An H13 filter is only as good as the joint round it. This seal sits between a robot vacuum's filter frame and the rear wall of its dirt bin, and goes with the filter when that is changed.

Heights are from the frame's lower edge. The frame's back is flat, 136 mm wide and 57.8 mm high. Its air opening is 126 mm wide and runs from 5 to 46.8 mm. The bin's outlet behind it is 104 mm wide and runs from 16 to 34 mm.

Frame and wall are not parallel: they stand 2.6 mm apart at the bottom and 3.2 mm at the top. Plastic ribs wedge the frame toward the wall by hand force: the bin's ribs press its foot as the filter drops in, and the lid's ribs press its head as the lid is shut.

The air is dusty and dry. Production is 10,000 robots a year.

The gap changes by 0.6 mm from bottom to top, so the seal has to take that up without pushing the filter off its ribs. Soft closed-cell foam 4 mm thick does: it is squeezed by about 1.4 mm at the bottom and still by 0.8 mm at its upper edge. Open cells would let fine dust through at so light a squeeze. A 3 mm sheet would not touch the wall there.

The ring's opening matches the frame's, 126 x 41.8 mm, so it takes nothing from the air's way and surrounds the bin's outlet with room to spare. Its web is 4.6 mm wide. That fits the frame's 5 mm land at the sides and bottom with 0.4 mm left for careless placing.

It is cut from self-adhesive sheet on a steel-rule die, with 3 mm corners inside and out. Stuck to the frame, it is replaced with every filter, so a new filter never meets a tired seal.

CAD program (FreeCAD, mm):

```python
"""Filter gasket, drawn flat about the middle of its opening, which lies 25.9 mm above the frame's lower edge.

Heights in the constants are the robot's, from the floor; the frame's lower edge is at FILTER_Z.
"""

import FreeCAD as App
import Part
from FreeCAD import Vector

BIN_TOP = 139
FOAM = 4
INLET, OUTLET, SEAL_W = (20, 89, 107), (52, 97, 115), 5.5  # half width, from z, to z
FILTER_X = 68
FILTER_Z = 81
FILTER_H = BIN_TOP - 0.2 - FILTER_Z
GASKETS = {"inlet": (INLET[0], INLET[2] - INLET[1], SEAL_W, FOAM), "outlet": (OUTLET[0], OUTLET[2] - OUTLET[1], SEAL_W, FOAM),
           "filter": (FILTER_X - 5, FILTER_H - 16, 4.6, FOAM)}  # half width and height of the opening, web, thickness


def rounded_box(width, height, thick, radius):
    box = Part.makeBox(width, height, thick, Vector(-width / 2, -height / 2, 0))
    upright = [e for e in box.Edges if e.BoundBox.ZLength > thick / 2]
    return box.makeFillet(radius, upright)


def gasket(half_w, high, web, thick):
    seal = rounded_box(2 * (half_w + web), high + 2 * web, thick, 3)
    return seal.cut(rounded_box(2 * half_w, high, thick, 3))


result = gasket(*GASKETS['filter'])
Part.show(result)
```
